- One of two contacts under a robot vacuum through which its dock charges it.
- Datum: the pad's centre on the chassis's flat underside; x across the robot, y forward, z up; mm.
- The chassis is 3 thick here, with two slots, 5.3 along x and 1.2 along y, at y ±8.4.
- The dock's sprung contact is 6 wide and touches from below, between 1 and 5 ahead of the centre. The robot may park up to 6 off to either side.
- A lead is soldered on inside the robot.
- 0.6 A at 19 V.
- It slides over the contact at each docking, and meets wet floors and grit.
- Nothing may hang more than 1 below the underside.
- Two in each robot, so 200,000 a year.

The parking error sets the width. A 6 mm contact that may be 6 mm off needs at least 18 mm; the pad is 22 mm wide and allows 8 mm each way.

It is stamped from 0.4 mm steel strip, which carries 0.6 A easily and hangs only 0.4 mm below the chassis. Nickel plating after stamping also covers the cut edges, against damp and wear.

The pad holds itself. Two tabs 5 mm wide rise through the slots and are folded 3 mm inward on the chassis's upper side, so it needs no screw or glue, and the lead can be soldered to a tab. The tabs leave the press upright and are folded once the pad is in place.

The bends have an inner radius of 0.4 mm, equal to the thickness, which mild steel takes without cracking. The corners are rounded to 2 mm.

The part in FreeCAD (millimetres):

```python
"""Charging pad."""

import FreeCAD as App
import Part
from FreeCAD import Vector

UNDER_Z = 10
FLOOR_Z = 13
PAD_SIZE = (22, 18)
PAD_T = 0.4
TAB_W = 5

TAB_Y, TAB_RISE, TAB_FOLD = PAD_SIZE[1] / 2 - 0.6, FLOOR_Z - UNDER_Z + PAD_T, 3


def rounded_bar(y, z0, z1, r):
    """A bar as wide as the tabs, from -y to y, with its edges along x rounded."""
    bar = Part.makeBox(TAB_W, 2 * y, z1 - z0, Vector(-TAB_W / 2, -y, z0))
    return bar.makeFillet(r, [e for e in bar.Edges if abs(e.CenterOfMass.x) < 1e-6])


def make_charging_pad():
    """Its two tabs pass through the floor and are folded down on it."""
    outside = rounded_bar(TAB_Y + PAD_T / 2, -PAD_T, TAB_RISE, 2 * PAD_T)
    inside = rounded_bar(TAB_Y - PAD_T / 2, 0, TAB_RISE - PAD_T, PAD_T)
    gap_y = TAB_Y - TAB_FOLD  # between the ends of the folded tabs
    gap = Part.makeBox(TAB_W + 2, 2 * gap_y, TAB_RISE, Vector(-TAB_W / 2 - 1, -gap_y, TAB_RISE / 2))
    strip = outside.cut(inside).cut(gap)

    plate_h = 2 * TAB_Y - 3 * PAD_T
    plate = Part.makeBox(PAD_SIZE[0], plate_h, PAD_T, Vector(-PAD_SIZE[0] / 2, -plate_h / 2, -PAD_T))
    corners = [e for e in plate.Edges if abs(e.CenterOfMass.z + PAD_T / 2) < 1e-6]
    plate = plate.makeFillet(2, corners)

    return plate.fuse(strip).removeSplitter()


result = make_charging_pad()
Part.show(result)
```
